Where a centrifuge's lid latches, its barb enters a 16.5 mm hole in the deck's 2.5 mm ABS floor. That raw hole needs a lining that is also the lid's rest.

Heights are from the floor's upper face, on the hole's axis. With the lid shut, a metal collar on the lid, 12 mm inside and 16.6 mm outside, comes to rest 1 mm up. Through you pass a barb of 10 mm and a button sleeve of 11.8 mm. The lid swings, so on the way out the barb drifts 1.4 mm sideways and the sleeve 0.8 mm; neither may rub. A latch slides directly under the floor, so nothing may stick out below.

A hand leaning on the lid can put 100 N on the collar. Expect ethanol wipes and drips. 1,500 a year.

The bore comes first. The sleeve needs 5.9 + 0.8 = 6.7 mm of radius and the barb 6.4 mm. A bore of 14.5 mm gives 7.25 mm, so both swing out freely.

That still leaves the collar a ring from 14.5 to 16.6 mm to rest on, about 51 mm². Under 100 N this is 2 MPa, little for plastic, so metal isn't needed. I choose flame-retardant ABS, which bonds to the ABS deck. The ring is turned from bar: a simple round piece doesn't justify a mould at 1,500 a year.

A flange of 20 mm diameter and 1 mm thickness covers the hole's edge, sets the lid's height and passes the load to the floor. The shank is 16.3 mm, which leaves 0.1 mm all round for adhesive. It is 2.5 mm long and ends flush with the floor's underside, clear of the latch.

The model, in FreeCAD:

```python
"""Socket."""

import FreeCAD as App
import Part
from FreeCAD import Vector

DECK_T = 2.5
SOCKET_D, SOCKET_T = 20, 1
SOCKET_BORE = 14.5
SOCKET_SHANK = 16.3

shank = Part.makeCylinder(SOCKET_SHANK / 2, DECK_T, Vector(0, 0, -DECK_T))
flange = Part.makeCylinder(SOCKET_D / 2, SOCKET_T)
bore = Part.makeCylinder(SOCKET_BORE / 2, DECK_T + SOCKET_T + 2, Vector(0, 0, -DECK_T - 1))

result = shank.fuse(flange).cut(bore).removeSplitter()
Part.show(result)
```
